Two road wheels of a tracked robot share a rocking beam, made of two equal plates, one on each side of the wheels. Design the plate. Datum is the beam's pivot, an M12 bolt.

The wheels turn on M12 bolts 50 mm ahead of and behind the pivot, and 27 mm below it. The beam should rock about 12° each way and then stop. For this, a fixed round screw head, 13 mm across, stands level with the plate, 30 mm above the pivot. A post of the hull passes closely overhead, so stay within 18 mm of the head's middle position.

The track's face is 36 mm below the wheel bolts. Its rubber lugs, 18 mm high, run directly under the plate, and a stone can push them up between the wheels.

A beam carries up to 1.9 kN in shocks; when it is against its stop, one wheel may take it all. Wet and gritty. 1,600 a year.

All the work happens in one plane, so a flat 5 mm plate of 6061-T6 will do, laser-cut, tumbled and anodised. Three 12.3 mm holes take the bolts.

The stop is a 26 mm round window around the screw head. It leaves 6.5 mm of play each way at 30 mm from the pivot, which is 12.4° of rock, with no extra part. The rim over the window is 4 mm, which keeps the top 17 mm from the head's middle. Against the stop, a shock on one wheel presses on the window's side, where the rim is 8 mm wide, with about 950 x 50 / 30 = 1,580 N. A drop test must show whether it holds.

Bosses of 12 mm radius at the wheel bolts clear the lugs by 6 mm. Between them the lower edge arches up 12 mm, so a lug lifted by a stone has 18 mm.

Each plate takes half of 1.9 kN, at worst from one wheel, so bending at the pivot is 950 N x 50 mm = 47.5 N m. The 20.8 mm of metal below the pivot's hole would bear that alone at about 131 MPa.

CAD program (CadQuery, mm):

```python
"""Beam plate. A fixed screw head stands in the window, and stops the beam both ways."""

import math
import cadquery as cq


def polar(length, angle, start=(0, 0)):
    return (start[0] + length * math.cos(math.radians(angle)), start[1] + length * math.sin(math.radians(angle)))


def heading(a, b):
    return math.degrees(math.atan2(b[1] - a[1], b[0] - a[0]))


CARCASS = 11
CLEAT_H = 15
BED = CLEAT_H + CARCASS  # the face that the wheels run on
WHEEL_D = 72
AXLE_D = 12
BOGIE_Z = 134
CRANK_FOOT = (75, -45)
BEAM_T = 5
BEAM_HALF = 50
BEAM_BOSS_R = 12
BEAM_TOP_R = 17
BEAM_WINDOW = 26
BEAM_ARCH = 12
TIE_RISE = 30
BEAM_DROP = BOGIE_Z + CRANK_FOOT[1] - BED - WHEEL_D / 2


def wrap(wheels):
    """For a band that runs anticlockwise round (centre, radius) wheels: centre, radius, and the angles at which it meets and leaves each."""
    leave = [heading(a, b) - math.degrees(math.acos((r - q) / math.dist(a, b))) for (a, r), (b, q) in zip(wheels, wheels[1:] + wheels[:1])]
    return [(c, r, leave[k - 1], leave[k - 1] + (leave[k] - leave[k - 1]) % 360) for k, (c, r) in enumerate(wheels)]


def around(*wheels):
    """A closed outline of arcs round the wheels and the straight lines between them."""
    outline = cq.Workplane("XY")
    for k, (c, r, a, b) in enumerate(wrap(list(wheels))):
        start = polar(r, a, c)
        outline = outline.lineTo(*start) if k else outline.moveTo(*start)
        outline = outline.threePointArc(polar(r, (a + b) / 2, c), polar(r, b, c))
    return outline.close()


BEAM_WHEELS = [(-BEAM_HALF, -BEAM_DROP), (BEAM_HALF, -BEAM_DROP)]

outline = around(*[(at, BEAM_BOSS_R) for at in BEAM_WHEELS], ((0, TIE_RISE), BEAM_TOP_R))
half = BEAM_HALF - BEAM_BOSS_R
radius = (half ** 2 + BEAM_ARCH ** 2) / (2 * BEAM_ARCH)  # the arch clears the lugs where a stone lifts the track

result = (
    outline.extrude(BEAM_T)
    .pushPoints([(0, 0), *BEAM_WHEELS])
    .circle((AXLE_D + 0.3) / 2)
    .cutBlind(BEAM_T)
    .pushPoints([(0, TIE_RISE)])
    .circle(BEAM_WINDOW / 2)
    .cutBlind(BEAM_T)
    .pushPoints([(0, BEAM_ARCH - BEAM_DROP - BEAM_BOSS_R - radius)])
    .circle(radius)
    .cutBlind(BEAM_T)
)
```
